- Joins the tube of a peristaltic dispensing pump to the user's hose, and stops the rollers dragging the tube along.
- Tube and hose are both silicone, 3.1 mm bore and 1.6 mm wall. They meet end to end on one axis, which is the datum.
- The pump head holds the piece in a slot square to that axis. The slot is 3.2 mm high and 15 mm wide, open at the front, with a round end centred on the axis.
- The slot cuts both walls of the tube's channel. They stand 5.85 mm and 5.65 mm from the axis.
- Pull along the axis: at most 1.2 N·m / 0.024 m = 50 N, with the motor stalled. Pressure: 1.5 bar.
- Hoses are pushed on by hand, with under 30 N.
- It touches reagents and ethanol, and is autoclaved at 121 °C.
- 600 a year.

Reagent and steam both reach this piece, so it is 316 stainless, turned from bar and passivated. Both ends are alike, so it can go in either way up.

- **Collar:** 14.7 mm across and 3 mm thick. It slides into the slot with 0.2 mm of play along the axis and overlaps each channel wall by at least 1.3 mm. The walls therefore take the tube's pull.
- **Barbs:** each is 9 mm long. The 2.9 mm tip enters the 3.1 mm bore freely, then a 4 mm cone stretches it by 29 % to the 4 mm crest. Behind the crest the stem drops to 3.4 mm, so the silicone closes in behind the step. Pressure pushes the hose off with only 0.15 × π × 4² / 4 = 1.9 N.
- **Passage:** 1.8 mm, which leaves 0.55 mm of wall at the tip. The stem has 6.5 mm² of section, so 50 N stresses it to 50 / 6.5 = 7.7 MPa.

The part in OpenSCAD (millimetres):

```openscad
// Connector. A barbed union for 3.1 bore tube; its collar keeps the tube from creeping. Other bores take other barbs on the same collar.

$fn = 96;

COLLAR_D = 14.7;
COLLAR_T = 3;
BARB_L = 9;
BARB_D = 4;
BARB_TIP_D = 2.9;
BARB_CONE = 4;
STEM_D = 3.4;
CONNECTOR_BORE = 1.8;

z = COLLAR_T / 2;
tip = COLLAR_T / 2 + BARB_L;
half = [
    [COLLAR_D / 2, z],
    [STEM_D / 2, z],
    [STEM_D / 2, tip - BARB_CONE - 0.5],
    [BARB_D / 2, tip - BARB_CONE - 0.5],
    [BARB_D / 2, tip - BARB_CONE],
    [BARB_TIP_D / 2, tip],
    [CONNECTOR_BORE / 2, tip]
];

// A round piece from its [radius, z] outline.
module turned(outline) {
    rotate_extrude()
        polygon(outline);
}

turned(concat(half, [for (i = [len(half) - 1 : -1 : 0]) [half[i][0], -half[i][1]]]));
```
